We need 50 a year of the outer half of a cover for a walking robot's left lower leg. Measure from the middle of the knee axis: x outward, y back, z up; the ankle axis is at z = -265. The cover fixes to a plate whose face is at x = 55, with M3 threads at (y, z) = (-12, -204) and (-14, -236). A rod 6 thick runs beside that plate out to x = 61.8. Its 20 mm eyes swing behind the leg on 28 mm levers about z = -129 and -265, and their pin heads, 14 across, reach x = 63.3. The upper lever is a disc 74 across, out to x = 55.5, in a fixed housing 96 across, out to x = 48. At the knee, the thigh's cheeks turn with a radius of 52 from x = 53 outward, and a drive's end, 82 across its screw heads, reaches x = 49.5. The knee folds back by 130 degrees, which lays the cheeks' rear edges, up to 61 behind the thigh's middle line, beside the calf. The ankle's moving parts are 96 wide and sweep a radius of 72. Below them the foot's cover tilts sideways by up to 25 degrees, and then comes within 43.5 of the ankle axis. The inner half meets this one along a line from x = -8 at the top to -24 below. It takes only knocks and handling.

Fifty a year won't pay for a mould of this size, so the shell is printed in PA12 and painted white, with a 2.5 mm wall. Two 9 mm posts stand on the plate and take the M3 screws in deep wells.

The rod decides the width. Instead of bulging the calf, I cut shallow recesses inside the wall where the eyes and pin heads swing, 0.6 mm clear of them. The wall is thinner there, and I accept that because the cover carries no load.

At the knee the side steps in to x = 51, leaving 2 mm to the thigh's cheeks, and an 88 mm hole clears the drive's end. The ankle opening is 104 wide with a radius of 78. The edge stops 0.3 short of the seam line, for a gap of 0.6 between the halves.

CAD program (FreeCAD, mm):

```python
"""Left shank outer."""

import math
import FreeCAD as App
import Part
from FreeCAD import Vector

SHANK = 265
CLEAR, SINK = 3.4, 6  # an M3 screw's clearance and counterbore
WALL = 2.5
SEAM = 0.6
HOCK = {"plate": (49, 55), "lever": 28, "pin": (10, 8, 14), "rod": 6, "eye": 10, "reach": 136}
ROD_GAP, ROD_ROOM, PIN_ROOM = 0.8, 0.6, 1.5  # a rod's gap to its side plate; the room round the ankle rod in the shank's covers, and what its pins' heads add
ANKLE_CLEAR = 78
SHANK_COVER_SCREWS = [(-12, -204), (-14, -236)]
SHANK_SKIN = ((-58, 70, -58, 58, (6, 6)), (20, 72, -58, 58, (5.5, 5.5)), (90, 73, -56, 55, (4.5, 5)), (160, 71, -54, 54, (4.5, 5)),
              (215, 70, -50, 50, (5.5, 6)), (SHANK + 42.5, 69.5, -45, 45, (7, 7)))
VIEW = {"x": App.Rotation(Vector(1, 1, 1), 120), "y": App.Rotation(Vector(1, 0, 0), 90)}  # an outline seen along x is (y, z), along y (x, z)
WAY = {"x": Vector(1, 0, 0), "y": Vector(0, 1, 0)}
DOWN = App.Placement(Vector(0, 0, 0), App.Rotation(Vector(0, 0, -1), Vector(-1, 0, 0), Vector(0, 1, 0), "ZXY"))
CENTRE, FAR = [(0, 0)], 500


def polar(r, angle, about=(0, 0)):
    return about[0] + r * math.cos(math.radians(angle)), about[1] + r * math.sin(math.radians(angle))


def joined(bends):
    """The face inside a chain of bends, each (start, middle, end) of an arc or one sharp corner, with lines between."""
    edges = []
    for bend, following in zip(bends, bends[1:] + bends[:1]):
        if len(bend) == 3:
            edges.append(Part.Arc(*bend).toShape())
        if (bend[-1] - following[0]).Length > 1e-6:
            edges.append(Part.LineSegment(bend[-1], following[0]).toShape())
    return Part.Face(Part.Wire(edges))


def outline(*corners):
    """A polygon through corners (u, v), or (u, v, radius) where it is rounded."""
    points, bends = [Vector(c[0], c[1], 0) for c in corners], []
    for k, corner in enumerate(corners):
        p = points[k]
        if len(corner) == 2:
            bends.append([p])
            continue
        a, b = (points[k - 1] - p).normalize(), (points[(k + 1) % len(points)] - p).normalize()
        half, r = math.acos(a.dot(b)) / 2, corner[2]
        bends.append([p + a * (r / math.tan(half)), p + (a + b).normalize() * (r / math.sin(half) - r), p + b * (r / math.tan(half))])
    return joined(bends)


def hull(*circles):
    """The outline of a band drawn anticlockwise round circles (u, v, radius)."""
    normals, bends = [], []
    for (u, v, r), (u2, v2, r2) in zip(circles, circles[1:] + circles[:1]):
        normals.append(math.degrees(math.atan2(v2 - v, u2 - u) - math.acos((r - r2) / math.hypot(u2 - u, v2 - v))))
    for k, (u, v, r) in enumerate(circles):
        start, turn = normals[k - 1], (normals[k] - normals[k - 1]) % 360
        bends.append([Vector(*polar(r, start + turn * f, (u, v)), 0) for f in ((0, 0.5, 1) if r else (0,))])
    return joined(bends)


def lay(axis, face, at):
    placed = face.copy()
    placed.Placement = App.Placement(at, VIEW[axis])
    return placed


def prism(axis, face, start, end):
    return lay(axis, face, WAY[axis] * start).extrude(WAY[axis] * (end - start))


def rods(points, d, start, end):
    return [Part.makeCylinder(d / 2, end - start, Vector(start, y, z), WAY["x"]) for y, z in points]


def screw_wells(points, foot, outside):
    """What a cover's post loses to its screw: the head sits 2 above the post's foot."""
    return rods(points, CLEAR, foot - 1, outside) + rods(points, SINK + 0.2, foot + 2, outside)


def spline(points, first, last):
    """A cubic spline through points one parameter apart, with its derivatives at both ends."""
    sums = [points[0] * 6 + first * 2, *(p * 6 for p in points[1:-1]), points[-1] * 6 - last * 2]
    ratios, poles = [0.5], [sums[0] * 0.25]
    for p in sums[1:-1]:
        ratios.append(1 / (4 - ratios[-1]))
        poles.append((p - poles[-1]) * ratios[-1])
    poles.append((sums[-1] - poles[-1] * 2) * (1 / (4 - 2 * ratios[-1])))
    for k in reversed(range(len(poles) - 1)):
        poles[k] = poles[k] - poles[k + 1] * ratios[k]
    poles = [points[0], points[0] + first * (1 / 3), *poles[1:-1], points[-1] - last * (1 / 3), points[-1]]
    curve = Part.BSplineCurve()
    curve.buildFromPolesMultsKnots(poles, [4] + [1] * (len(points) - 2) + [4], [float(k) for k in range(len(points))], False, 3)
    return curve.toShape()


def section(x, half, low, high, n_low, n_high):
    """The outline across x. A fullness of 2 is an ellipse, 6 nearly a rectangle."""
    mid, edges, count = (low + high) / 2, [], 14
    for rise, n in ((high - mid, n_high), (low - mid, n_low)):
        turns = [k * math.pi / 200 for k in range(201)]
        fine = [(half * math.copysign(abs(round(math.cos(t), 9)) ** (2 / n), math.cos(t)), mid + rise * abs(round(math.sin(t), 9)) ** (2 / n)) for t in turns]
        run = [0]
        for a, b in zip(fine, fine[1:]):
            run.append(run[-1] + math.dist(a, b))
        points, i = [], 0
        for k in range(count + 1):
            s = run[-1] * k / count
            while i < len(run) - 2 and run[i + 1] <= s:
                i += 1
            points.append(Vector(x, *(a + (b - a) * (s - run[i]) / (run[i + 1] - run[i]) for a, b in zip(fine[i], fine[i + 1]))))
        way = Vector(0, 0, math.copysign(run[-1] / count, rise))
        edges.append(spline(points, way, way * -1))
    return Part.Wire(edges)


def closing(row, depth):
    """Rows that round an end off over depth, as a barrel across the width."""
    x, half, low, high, *n = row
    mid = (low + high) / 2
    return [(x + depth * (1 - math.sqrt(1 - f * f)), half, mid + (low - mid) * f, mid + (high - mid) * f, *n)
            for f in (0.14, 0.28, 0.42, 0.56, 0.7, 0.8, 0.88, 0.94, 0.98, 1)]


def even(rows):
    """Rows at even steps, on curves that pass through the given ones and never overshoot them."""
    steps = [math.hypot(b[0] - a[0], max(abs(v - u) for u, v in zip(a[1:4], b[1:4]))) for a, b in zip(rows, rows[1:])]
    rates = [[(v - u) / h for u, v in zip(a, b)] for a, b, h in zip(rows, rows[1:], steps)]
    slopes = [rates[0], *([2 * p * q / (p + q) if p * q > 0 else 0 for p, q in zip(a, b)] for a, b in zip(rates, rates[1:])), rates[-1]]
    out, count = [], min(2 * len(rows) + 2, 26)
    for i in range(count):
        s, k = i * sum(steps) / (count - 1), 0
        while k < len(steps) - 1 and s > steps[k]:
            s, k = s - steps[k], k + 1
        t, h = s / steps[k], steps[k]
        out.append([(1 + 2 * t) * (1 - t) ** 2 * a + t * (1 - t) ** 2 * h * p + t * t * (3 - 2 * t) * b + t * t * (t - 1) * h * q
                    for a, b, p, q in zip(rows[k], rows[k + 1], slopes[k], slopes[k + 1])])
    return out


def body(rows, inset, at):
    """A smooth solid along x through rows, its surface moved in by inset, with barrel ends."""
    rows = [(*r[:4], *r[4]) for r in rows]
    for way in (1, -1):
        first, *rest = rows[::way]
        rows = (closing(first, way * (first[3] - first[2]) / 2) + rest)[::way]
    rows, moved = even(rows), []
    for k, (x, half, low, high, *n) in enumerate(rows):
        a, b = rows[max(k - 1, 0)], rows[min(k + 1, len(rows) - 1)]
        dx, dw, dh = b[0] - a[0], b[1] - a[1], (b[3] - b[2] - a[3] + a[2]) / 2
        along = inset * dh / math.hypot(dx, dh)  # each row steps along the surface's normal, and narrows to suit its own slope
        across = lambda d: (inset * math.hypot(dx, d) - along * d) / dx
        moved.append([x + along, half - across(dw), low + across(a[2] - b[2]), high - across(b[3] - a[3]), *n])
    solid = Part.makeLoft([section(*r) for r in moved], True, False, False, 8)
    solid.Placement = at
    return solid


ANKLE_DRIVE = (0, HOCK["reach"] - SHANK)
KNEE_HALF, KNEE_FOLD = 51, 130
SHANK_SEAM = ((-8, 80), (-14, -40, 80), (-24, -200, 80), (-24, -400))


def half_field(seam):
    """All on the outer side of a seam that runs down the front."""
    return outline(*[(x + SEAM / 2, *rest) for x, *rest in seam], (200, -400), (200, 80))


def shank(inset):
    return body(SHANK_SKIN, inset, DOWN)


def thigh_sweep(grow):
    """What the thigh's outer cheek sweeps beside the shank as the knee folds."""
    far = polar(63 + grow, -KNEE_FOLD, polar(160, 90 - KNEE_FOLD))
    shape = hull((-90, 40 - grow, 0), (0, 0, 54 + grow), (*far, 0), (140, 90, 0), (-90, 90, 0))
    return prism("x", shape, KNEE_HALF - grow, FAR)


def rod_sweep():
    """Shallow recesses inside the calf's wall, where the ankle rod's eyes and pin heads swing"""
    g = HOCK
    plate = g["plate"][1]
    eye, head = g["lever"] + g["eye"] + ROD_ROOM, g["lever"] + g["pin"][2] / 2 + ROD_ROOM
    side = plate + ROD_GAP + g["rod"] + ROD_ROOM
    top = side + PIN_ROOM
    swept = outline((plate, 0), (plate, -eye), (side, -eye, 1), (top, -head), (top, 0))
    centres = [Vector(0, *centre) for centre in (ANKLE_DRIVE, (0, -SHANK))]
    return [lay("y", swept, centre).revolve(centre, WAY["x"], 180) for centre in centres]


def shank_wall():
    foot = HOCK["plate"][1]
    top = ANKLE_CLEAR + 2 - SHANK
    ankle = prism("x", hull((0, -SHANK, ANKLE_CLEAR), (0, -SHANK - 60, ANKLE_CLEAR)), -53, 53)
    ankle = ankle.common(prism("y", outline((-52, -500), (52, -500), (52, top, 18), (-52, top, 18)), -FAR, FAR))
    cuts = [ankle, *rod_sweep(), *rods(CENTRE, 88, -FAR, FAR), *screw_wells(SHANK_COVER_SCREWS, foot, 120)]
    outer = shank(0).cut(thigh_sweep(0))
    inner = shank(WALL).cut(thigh_sweep(WALL))
    wall = outer.cut(inner.cut(rods(SHANK_COVER_SCREWS, 9, foot, FAR)))  # posts are left standing inside
    for cut in cuts:
        wall = wall.cut(cut)
    return wall


def make_left_shank_outer():
    return shank_wall().common(prism("y", half_field(SHANK_SEAM), -FAR, FAR)).removeSplitter()


result = make_left_shank_outer()
Part.show(result)
```
